Each of a robot's two side brushes has a small gearcase, open at the top. Your part closes it and carries the motor; one shape must serve both sides, 600,000 a year.

Datum: brush axis, x toward the motor, z from the floor.
- Case rim at z 33, round circles at x 0 (radius 15.5), 15.5 (17.5) and 33 (12.8).
- Screws of 2.6 mm pass through case lugs at (25, ±19.6) into the robot's chassis.
- An idler gear at x 15.5 ends at z 31. Its 2 mm pin ends at z 33.2 and needs holding; it pushes sideways there with up to 4 N.
- The motor stands at x 33, shaft down: a boss 6 across and 1.2 high, M2 holes at y ±8.5, 4 deep. It is 18.4 long, with 1.5 of tags on top. A circuit board lies above at z 56.

The motor's pinion drives the idler. Greased, dusty.

The mesh between motor and idler depends on a distance of 17.5 mm, so one piece should hold both. This lid has the motor's 6.1 mm hole and the pin's 2.04 mm bore in the same moulding, and nothing needs setting.

It is a flat ABS plate, 1.6 mm thick, with the outline of the case. The motor's tags then end at z 54.5, 1.5 mm under the board. M2 x 4 screws from below reach 2.4 mm into the motor, short of the bottom of its threads.

Under the plate a boss 4.4 mm across drops to z 31.2. It gives the pin 2 mm of bearing, about 1 MPa at 4 N, and stops 0.2 mm short of the gear. The bore is blind, so dust can't follow the pin.

The shape is symmetrical about the line from brush to motor, which lets it fit left and right.

The part in build123d (millimetres):

```python
"""Side lid."""

import math
from build123d import *

DRAFT = 0.6  # degrees, the usual draft of a moulded wall
CUT = Mode.SUBTRACT
PINION = (0.5, 10, 0.3)
SIDE_WHEEL = (0.5, 60, -0.3)
SIDE_OUTPUT = (0.5, 52, -0.3)
PIN_D = 2
SIDE_EARS = [(25, 19.6), (25, -19.6)]
SIDE_RIM = 33
SIDE_LID_T = 1.6


def polar(r, angle, about=(0, 0)):
    return about[0] + r * math.cos(math.radians(angle)), about[1] + r * math.sin(math.radians(angle))


def bearing(a, b):
    """The direction from a to b, in degrees."""
    return math.degrees(math.atan2(b[1] - a[1], b[0] - a[0]))


def chain(arcs):
    """A face from corners (start, middle, end), joined by straight lines; a sharp corner has no middle."""
    edges = []
    for (a, m, b), (following, _, _) in zip(arcs, arcs[1:] + arcs[:1]):
        if m:
            edges.append(Edge.make_three_point_arc(a, m, b))
        if math.dist(b, following) > 1e-6:
            edges.append(Edge.make_line(b, following))
    return Face(Wire(edges))


def hull(circles, grow=0):
    """The face inside a band stretched round circles (centre, radius), listed anticlockwise."""
    normals = [bearing(a, b) - math.degrees(math.acos((ra - rb) / math.dist(a, b))) for (a, ra), (b, rb) in zip(circles, circles[1:] + circles[:1])]
    arcs = []
    for (centre, r), start, end in zip(circles, normals[-1:] + normals[:-1], normals):
        arcs.append(tuple(polar(r + grow, start + (end - start) % 360 * share, centre) for share in (0, 0.5, 1)))
    return chain(arcs)


def prism(sketch, z0, z1, slope=DRAFT, on=Plane.XY):
    """The sketch extruded from z0, where it has its size, to z1, narrowing by slope degrees."""
    (face,) = sketch.faces()
    way = math.copysign(1, z1 - z0)
    with BuildPart() as feature:
        extrude(face.moved(Pos(0, 0, z0)), amount=abs(z1 - z0), dir=(0, 0, way))
        if slope:
            walls = [f for f in feature.faces() if f.bounding_box(optimal=False).size.Z > abs(z1 - z0) / 2]
            draft(walls, Plane((0, 0, z0), z_dir=(0, 0, way)), slope)
    return feature.solid().moved(on.location)


def peg(at, d, z0, z1, slope=DRAFT, on=Plane.XY):
    """A round boss or hole, d across at z0 and narrowing toward z1."""
    base = Plane((*at, z0), (0.6, 0.8, 0), (0, 0, z1 - z0))
    long = abs(z1 - z0)
    shape = Solid.make_cone(d / 2, d / 2 - long * math.tan(math.radians(slope)), long, base) if slope else Solid.make_cylinder(d / 2, long, base)
    return shape.moved(on.location)


def centres(a, b):
    return a[0] * (a[1] + b[1]) / 2


SIDE_IDLER = (centres(PINION, SIDE_OUTPUT), 0)
SIDE_MOTOR = (SIDE_IDLER[0] + centres(PINION, SIDE_WHEEL), 0)
SIDE_HULL = [((0, 0), 15.5), (SIDE_IDLER, 17.5), (SIDE_MOTOR, 12.8), (SIDE_IDLER, 17.5)]


def ear(at, toward, r=2.7, reach=4):
    """A lug round a screw that runs into the wall of its piece."""
    return hull([(at, r), (polar(reach, bearing(at, toward), at), r + 0.3)])


SIDE_MOTOR_SCREWS = [(SIDE_MOTOR[0], y) for y in (8.5, -8.5)]

top = SIDE_RIM + SIDE_LID_T
with BuildPart() as lid:
    add([prism(hull(SIDE_HULL), SIDE_RIM, top, 0), *[prism(ear(at, SIDE_IDLER, 3), SIDE_RIM, top, 0) for at in SIDE_EARS], peg(SIDE_IDLER, 4.4, SIDE_RIM, SIDE_RIM - 1.8, 0)])
    add([peg(SIDE_IDLER, PIN_D + 0.04, SIDE_RIM - 3, SIDE_RIM + 0.4, 0), peg(SIDE_MOTOR, 6.1, SIDE_RIM - 1, top + 1, 0),
         *[peg(at, 2.2, SIDE_RIM - 1, top + 1, 0) for at in SIDE_MOTOR_SCREWS], *[peg(at, 2.9, SIDE_RIM - 1, top + 1, 0) for at in SIDE_EARS]], mode=CUT)

result = lid.part
```
